One side rail of a leg cradle, this part runs from the knee joint toward the foot and guides a 16 mm rod that sets the leg's length. All distances are from the knee axis. A 4 mm hinge plate is welded to its outer side, reaching back to 61 mm. A strut leg, 25 mm wide, is welded under it at 298 mm. A clamp boss with an 8 mm spigot stands on top at 304 mm, and a 4 mm blind rivet in the inner side at 87 mm stops the rod. A plastic plug closes the knee end; its head stands 1.5 mm out of the tube. The thigh's rail, 19 mm in diameter, turns about the knee axis in almost the same plane and folds to 110° from straight. Fully drawn out, the rod bends this part with 35 N m. Yearly need: 400.

The rod decides the bore: 16.4 mm gives it 0.4 mm of play. A 19 × 1.3 mm tube has that bore, and under 35 N m it sees 35,000 / 300 = 117 MPa. In S355 that is a third of yield.

The knee end stops 16.5 mm short of the axis. With the leg folded to 110°, the tube's corner then passes the thigh rail with nearly 3 mm to spare, and the plug's head with about 1.7 mm; cut to the axis, the two would collide. The hinge plate still overlaps the tube by 44 mm for its weld.

The other end is at 316 mm, 12 mm beyond the clamp, so the boss's 8 mm hole has metal all round. A 0.5 mm chamfer in the mouth lets the rod enter.

The tube is sawn to 299.5 mm and drilled: 8 mm on top for the boss, 4.1 mm in the inner side for the rivet. The bore is sized again after welding, which would otherwise pinch the rod, and the outside is chromed.

CAD program (build123d, mm):

```python
"""Far calf tube."""

from build123d import *

LOW = (Align.CENTER, Align.CENTER, Align.MIN)
UP = (0, 0, 1)
TUBE_D = 19
TUBE_WALL = 1.3
CALF_TUBE = (-316, -16.5)
MOUTH = 0.5
CALF_CLAMP = -304
BOSS_SPIGOT = 8
RIVET_X = -87
RIVET_HOLE = 4.1
COVER_X = (-36, 26, 41)
HEAD_X = (COVER_X[0], -15)


def at(point, axis=UP, x=None):
    """A place whose z points along axis."""
    return Location(Plane(point, x_dir=x or ((0, 1, 0) if abs(Vector(axis).normalized().X) > 0.9 else (1, 0, 0)), z_dir=axis))


def rail_tube(span, clamp, clamp_side):
    """An outer tube along x, with the hole for its clamp's boss beside its mouth."""
    with BuildPart() as tube:
        with BuildSketch(Plane.YZ.offset(span[0])):
            Circle(TUBE_D / 2)
            Circle(TUBE_D / 2 - TUBE_WALL, mode=Mode.SUBTRACT)
        extrude(amount=span[1] - span[0])
        chamfer(tube.edges().filter_by(GeomType.CIRCLE).sort_by(SortBy.RADIUS)[:2].sort_by_distance((clamp, 0, 0))[0], MOUTH)
        with Locations(at((clamp, 0, 0), (0, 0, clamp_side))):
            Cylinder(BOSS_SPIGOT / 2, TUBE_D, align=LOW, mode=Mode.SUBTRACT)
    return tube.part


def calf_span(side):
    """Both ends along x, from the knee axis. Side 1 is this tube; side -1 is the cradle's other rail, which ends 36 mm short of the axis."""
    return CALF_TUBE if side > 0 else (CALF_TUBE[0], HEAD_X[0])


side = 1

with BuildPart() as tube:
    add(rail_tube(calf_span(side), CALF_CLAMP, 1))
    with Locations(at((RIVET_X, 0, 0), (0, -side, 0))):
        Cylinder(RIVET_HOLE / 2, TUBE_D, align=LOW, mode=Mode.SUBTRACT)

result = tube.part
```
